A ceiling fan's motor hangs from its pivot on this part, which is in full view. Datum is the axis of the lower pin, a 6 mm cross pin along 0°.

At the bottom it stands in a socket of 22 mm bore, whose floor is 10 below the datum. Two M5 set screws press on it 12 above the datum. At the top it goes through a plastic ball with a bore of 21.8 at its tightest. An 8 mm pin along 90° carries the load there, 250.3 above the datum. At 259.8, an M3 screw tip enters at 0° and a 4 mm earth rivet at 90°. Keep the top below 270, where a driver case begins to get close.

Three 1.5 mm leads and a 2 mm steel rope run up inside, past both pins. The load is 290 N, with 1 N m of torque. Brushed nickel finish, 20,000 a year.

Leads and rope inside mean a tube, and the two bores suit a stock size: 21.3 outside with a 2 mm wall, in S235 steel. It is sawn to 276, drilled, brushed and nickel-plated.

The 17.3 bore leaves 4.6 mm on each side of the 8 mm pin, enough for the leads and the rope. Strength isn't what sets the wall. The weakest section, at the upper pin's holes, still has about 87 mm², so 290 N gives 3.3 MPa. The 2 mm mainly gives the set screws and the rivet something firm to bear on.

The lower pin's hole is 6.6, so that the pin slips in by hand; the set screws then take out the play. The upper one is 8.2. Both go through both walls. The screw and rivet holes, 4 and 4.1, pierce one wall each. The tube ends 6.2 above their centres, which keeps the holes clear of the sawn edge and the top at 266.

The part in FreeCAD (millimetres):

```python
"""Downrod. z = 0 is its lower end, 10 below the lower pin's axis."""

import FreeCAD as App
import Part
from FreeCAD import Vector
from math import cos, radians, sin

SKIN = 0.61
CANOPY_Z = 425
RECESS_H = 2.5
CLEAR = {3: 3.4, 4: 4.5, 5: 5.5, 6: 6.6}
ROD_D, ROD_WALL, ROD_L, ROD_Z = 21.3, 2, 276, 175
CROSS_PIN_D = 6
CROSS_PIN_Z = 185
BALL_R = 23
BALL_PIN_D = 8
BALL_PIN_DROP = 6
BALL_SCREW_RISE = 3.5
BRACKET_T = 2.66
SEAT_MOUTH = 41
SEAT_CONE = 60
BRACKET_Z = CANOPY_Z + RECESS_H + SKIN
BALL_RISE = BRACKET_T + (BALL_R - SEAT_MOUTH / 2 * cos(radians(SEAT_CONE / 2))) / sin(radians(SEAT_CONE / 2))
BALL_Z = BRACKET_Z + BALL_RISE


def radial(angle):
    """A direction that faces outward from the axis."""
    return Vector(cos(radians(angle)), sin(radians(angle)), 0)


def tube(outside, bore, length):
    return Part.makeCylinder(outside / 2, length).cut(Part.makeCylinder(bore / 2, length))


BALL_PIN_AT, ROD_SCREW_AT = BALL_Z - BALL_PIN_DROP - ROD_Z, BALL_Z + BALL_SCREW_RISE - ROD_Z
ROD_WALL_HOLES = [(0, 4), (90, 4.1)]  # angle and size, for the ball screw's tip and the earth rivet

rod = tube(ROD_D, ROD_D - 2 * ROD_WALL, ROD_L)
for angle, z, d in ((0, CROSS_PIN_Z - ROD_Z, CLEAR[CROSS_PIN_D]), (90, BALL_PIN_AT, BALL_PIN_D + 0.2)):
    out = radial(angle)
    rod = rod.cut(Part.makeCylinder(d / 2, 2 * ROD_D, Vector(0, 0, z) - out * ROD_D, out))
for angle, d in ROD_WALL_HOLES:
    rod = rod.cut(Part.makeCylinder(d / 2, ROD_D, Vector(0, 0, ROD_SCREW_AT), radial(angle)))

result = rod
Part.show(result)
```
